This panel parts a transformer bay from the 400 V room and lets four copper bars through, 100 mm wide and 10 thick, each phase carrying 1804 A. Seen from the bay, and measured from the panel's middle at floor level, the bars lie flat at -150, 0, 150 and 300 mm, 2005 mm up; breaker bolts 1510 and 1730 mm up must be reachable with a spanner from the bay, and insulating plates that close the opening are screwed on at -280 and 430 mm, 1440 and 2080 mm up. Neighbouring panels meet it at 528.3 mm to each side with 40 mm flanges toward the bay, joined by 4.8 mm tapping screws 24 mm behind the face, 400 and 1900 mm up; the switchboard's back is 10 mm from its face, the roof slab, lowered on later, comes to 2244 mm, live metal needs 20 mm of clearance, and 120 panels are needed a year.

A tall partition needs stiffness more than strength, so it is 2 mm galvanised sheet, cut by laser and folded on all four edges. No dedicated tool is needed for 120 a year.

- All flanges are 40 mm deep and point to the bay, because the switchboard leaves only 10 mm on the other side.
- The height of 2220 mm leaves 24 mm under the roof slab, which must not land on the panel.
- One window, 680 x 640 mm, passes all four bars. A separate hole for each would close a steel ring round a single phase of 1804 A, and the steel would heat.
- The window leaves 65 mm beside the outer bars and 70 above them. It starts 1440 mm up, below the lower breaker bolts.
- The left flange has 5.5 mm clearance holes and the right one 3.8 mm pilots, so each panel screws to the next. One 10 mm hole in the foot takes a concrete screw.

The part in build123d (millimetres):

```python
"""Link partition panel."""

from build123d import *

ON_BASE = (Align.CENTER, Align.CENTER, Align.MIN)
CUT = Mode.SUBTRACT
X, Y, Z = Vector(1, 0, 0), Vector(0, 1, 0), Vector(0, 0, 1)
BOTH = (-1, 1)


def span(size, middle=0):
    return middle - size / 2, middle + size / 2


ANCHOR_CLEAR = 10
TAPPING_PILOT = 3.8
TAPPING_CLEAR = 5.5
LENGTH = 6500
KERB_H = 60
WALL = 80
ROOM_L = LENGTH - 2 * WALL
PARTITION_T = 2
PARTITION_DEPTH = 40
PARTITION_H = 2220
PARTITION_PANELS = 6
PARTITION_W = ROOM_L / PARTITION_PANELS
PARTITION_SEAMS, PARTITION_HOLE = (400, 1900), 24
WINDOW_W = 680
WINDOW_X = 75
WINDOW_Z = (1440, 2080)
WINDOW_LAP = 30
EARTH_T = 5


def block(xs, ys, zs, mode=Mode.ADD):
    """A box between the given faces, on the piece that is being built."""
    with Locations((min(xs), min(ys), min(zs))):
        Box(*(abs(b - a) for a, b in (xs, ys, zs)), align=Align.MIN, mode=mode)


def boss(points, way, d, length, mode=Mode.ADD):
    """Round bosses that start at the points, on the piece that is being built."""
    with Locations(*[Plane(p, z_dir=way).location for p in points]):
        Cylinder(d / 2, length, align=ON_BASE, mode=mode)


def drill(points, way, d, depth):
    boss(points, way, d, depth, CUT)


def strip(points, t, inside=1):
    """The section of bent sheet or bar round its middle line, with an inside radius of so many thicknesses."""
    points = [Vector(p) for p in points]
    normals = [Z.cross(b - a).normalized() for a, b in zip(points, points[1:])]
    mitres = [normals[0], *((a + b) / (1 + a.dot(b)) for a, b in zip(normals, normals[1:])), normals[-1]]
    turns = [a.cross(b).Z for a, b in zip(normals, normals[1:])]
    with BuildSketch() as section:
        with BuildLine():
            for side in BOTH:
                FilletPolyline([p + m * side * t / 2 for p, m in zip(points, mitres)], radius=[t * (inside if turn * side > 0 else inside + 1) for turn in turns])
            for k in (0, -1):
                Line(points[k] - mitres[k] * t / 2, points[k] + mitres[k] * t / 2)
        make_face()
    return section.sketch


def pan(length, width, depth, t, sides=(0, 90, 180, 270), inside=1):
    """A sheet on z = 0 with flanges bent up on the sides at these angles from +X; where two meet, the corner is relieved."""
    edges = {angle: (width / 2, length) if angle % 180 else (length / 2, width) for angle in sides}
    bend = (inside + 1) * t
    with BuildPart() as piece:
        block(*[[s * (size / 2 - bend * (angle in sides)) for s, angle in zip(BOTH, angles)] for size, angles in ((length, (180, 0)), (width, (270, 90)))], (0, t))
        for angle, (reach, run) in edges.items():
            flange = strip([(reach - bend - t / 2, t / 2), (reach - t / 2, t / 2), (reach - t / 2, depth)], t, inside)
            extrude(Rot(Z=angle) * (Plane.XZ * flange), amount=run / 2, both=True)
        for angle, (reach, run) in edges.items():
            if (angle + 90) % 360 in sides:
                with Locations(Rot(Z=angle) * Pos(reach, run / 2)):
                    Box(2 * bend + t, 2 * bend + t, 2 * depth, mode=CUT)
    return piece.part


def partition(width, height, *holes, foot=0):
    """A flanged panel that stands on z = 0, its face at y = 0 and its flanges toward -Y; holes are those of its left and right flange."""
    with BuildPart() as piece:
        with Locations(Pos(0, 0, height / 2) * Rot(X=90)):
            add(pan(width, height, PARTITION_DEPTH, PARTITION_T))
        drill([(foot, -PARTITION_HOLE, 0)], Z, ANCHOR_CLEAR, PARTITION_T)
        for side, d in zip(BOTH, holes):
            drill([(side * width / 2, -PARTITION_HOLE, z) for z in PARTITION_SEAMS], -side * X, d, PARTITION_T)
            if d == ANCHOR_CLEAR:  # the earth strip passes along the wall
                block(span(4 * EARTH_T, side * width / 2), (-PARTITION_DEPTH, 0), (0, KERB_H), CUT)
    return piece.part


def make_partition_panel():
    return partition(PARTITION_W, PARTITION_H, TAPPING_CLEAR, TAPPING_PILOT)


def window_screws(z):
    return [(x, z) for x in span(WINDOW_W + WINDOW_LAP, WINDOW_X)]


with BuildPart() as piece:
    add(make_partition_panel())
    block(span(WINDOW_W, WINDOW_X), (-PARTITION_T, 0), WINDOW_Z, CUT)
    drill([(x, 0, z) for level in WINDOW_Z for x, z in window_screws(level)], -Y, TAPPING_PILOT, PARTITION_T)

result = piece.part
```
